Design the housing that holds a crawler's drive motor and gearhead in line and is also the pivot on which that drive unit rocks ±10° in the body. From its inboard end, in mm: a motor cover with a 50 spigot at 0 to 8, held by three radial M3 screws at 4.3; a 50 stator at 20 to 34; a 626 rotor bearing (19 outside) at 40 to 46; a 50 gearhead from 48 outward; the body's plastic bush, 56.05 bore, at 22 to 55; two claws reaching to 28.5 from the axis at 59.25 to 67; and the gear case's face at 86, with M4 screws at (±15, ±26). The motor's leads leave inboard through the bush, spray must not follow them, a caught fall puts 1,100 N sideways at 140, and 80 are built a year.

Everything here shares one axis, so it is a turned part. 6061 carries the motor's heat away, and anodising gives the journal a hard surface to run in plastic.

The journal is 55.92 mm, 0.13 under the bush. Over the 50 mm bores that leaves a wall of 3 mm. In a caught fall the can bends most at the bush's outer end, with 1,100 N × 85 mm = 94 N m, about 15 MPa.

A web between motor and gearhead holds the rotor bearing. The O-ring groove lies over that web, where its 1.1 mm depth doesn't thin a wall. A 66 mm collar, 4 mm thick, gives the claws their hold, and a 68 mm flange takes the gear case's screws. A shallow recess in its face holds the gearhead's O-ring.

The leads leave through an 8 mm slot, open at the inboard end and 15 mm long. They stay below the journal's surface, so the finished unit slides through its bush.

The part in FreeCAD (millimetres):

```python
"""Motor can."""

import FreeCAD as App
import Part
from FreeCAD import Vector
from math import cos, radians, sin

END_FLOAT = 0.3
CASE_Y = 126
CAN_D, CAN_BORE, CAN_Y, CAN_FLANGE_D, CAN_COLLAR_D = 56, 50, 40, 68, 66
CAN_SCREWS = [(x, z) for x in (-15, 15) for z in (-26, 26)]
CAN_SEAL_Y, CAN_WALL_Y, SHIELD_SCREW_Y, SHIELD_SCREW_TURNS = 85, 80, 44.3, (30, 150, 270)
LEAD_SLOT_W, LEAD_SLOT_L, LEAD_SLOT_R = 8, 15, 20  # the motor's leads leave endwise, below the journal's surface, and so pass through the pivot bush
BUSH_FLANGE = 3
GEARHEAD_Y = 88
STATOR_Y = 74
ROTOR_BEARING_BORE = 19.03
ROTOR_BEARING_W = 6
BODY_Y = 92
GROOVES = {1.5: (2, 1.15), 2: (2.7, 1.5)}  # O-ring cord: width and depth of its groove
Z = Vector(0, 0, 1)


def chamfered(corners):
    """The points of a section with corners (radius, z) or (radius, z, chamfer)."""
    places = [Vector(c[0], 0, c[1]) for c in corners]
    points = []
    for k, c in enumerate(corners):
        here = places[k]
        if len(c) == 3:
            for end in (places[k - 1], places[(k + 1) % len(places)]):
                points.append(here + (end - here).normalize() * c[2])
        else:
            points.append(here)
    return points


def revolved(*corners):
    """A half section, revolved about z."""
    points = chamfered(corners)
    face = Part.Face(Part.makePolygon(points + points[:1]))
    return face.revolve(Vector(0, 0, 0), Z, 360)


CAN_R, COLLAR_Y = CAN_D / 2 - 0.04, BODY_Y + BUSH_FLANGE + 0.1
CAN_GROOVE = (CAN_D / 2 - GROOVES[1.5][1], CAN_SEAL_Y - 1 - CAN_Y, CAN_SEAL_Y + 1 - CAN_Y)  # root radius, from, to
CAN_SECTION = [(r, y - CAN_Y, *c) for r, y, *c in [
    (CAN_BORE / 2, CAN_Y, 0.5), (CAN_R, CAN_Y, 0.5), (CAN_R, COLLAR_Y), (CAN_COLLAR_D / 2, COLLAR_Y, 0.5), (CAN_COLLAR_D / 2, CASE_Y - 10), (CAN_FLANGE_D / 2, CASE_Y - 10, 0.5),
    (CAN_FLANGE_D / 2, CASE_Y, 0.5), (CAN_BORE / 2 + 2, CASE_Y), (CAN_BORE / 2 + 2, CASE_Y - 1.2), (CAN_BORE / 2, CASE_Y - 1.2, 0.3), (CAN_BORE / 2, GEARHEAD_Y - 0.5),
    (7.5, GEARHEAD_Y - 0.5), (7.5, CAN_WALL_Y + ROTOR_BEARING_W + END_FLOAT), (ROTOR_BEARING_BORE / 2, CAN_WALL_Y + ROTOR_BEARING_W + END_FLOAT), (ROTOR_BEARING_BORE / 2, CAN_WALL_Y, 0.8),
    (CAN_BORE / 2 - 1, CAN_WALL_Y), (CAN_BORE / 2 - 1, STATOR_Y), (CAN_BORE / 2, STATOR_Y)]]
CAN_WAIST = (CAN_R, COLLAR_Y + 4 - CAN_Y, CASE_Y - 10 - CAN_Y)


def groove_ring(root, start, end):
    return revolved((root, start), (root + 10, start), (root + 10, end), (root, end))


can = revolved(*CAN_SECTION)
for groove in (CAN_GROOVE, CAN_WAIST):
    can = can.cut(groove_ring(*groove))
can = can.removeSplitter()

# lead slot, open at the can's end
r, top = LEAD_SLOT_W / 2, LEAD_SLOT_L - LEAD_SLOT_W / 2
left, right = Vector(-r, LEAD_SLOT_R, top), Vector(r, LEAD_SLOT_R, top)
low_left, low_right = Vector(-r, LEAD_SLOT_R, -LEAD_SLOT_L), Vector(r, LEAD_SLOT_R, -LEAD_SLOT_L)
slot = Part.Wire([
    Part.LineSegment(left, low_left).toShape(),
    Part.LineSegment(low_left, low_right).toShape(),
    Part.LineSegment(low_right, right).toShape(),
    Part.Arc(right, Vector(0, LEAD_SLOT_R, top + r), left).toShape(),
])
can = can.cut(Part.Face(slot).extrude(Vector(0, 10, 0)))

# M4 screws in the flange
for x, y in CAN_SCREWS:
    can = can.cut(Part.makeCylinder(4 / 2, 10, Vector(x, y, CASE_Y - CAN_Y), -Z))

# countersunk shield screws
for turn in SHIELD_SCREW_TURNS:
    out = Vector(cos(radians(turn)), sin(radians(turn)), 0)
    at = out * CAN_R + Z * (SHIELD_SCREW_Y - CAN_Y)
    can = can.cut(Part.makeCylinder(3.4 / 2, 4, at, -out))
    can = can.cut(Part.makeCone(7.3 / 2, 0, 3.65, at, -out))

result = can.removeSplitter()
Part.show(result)
```
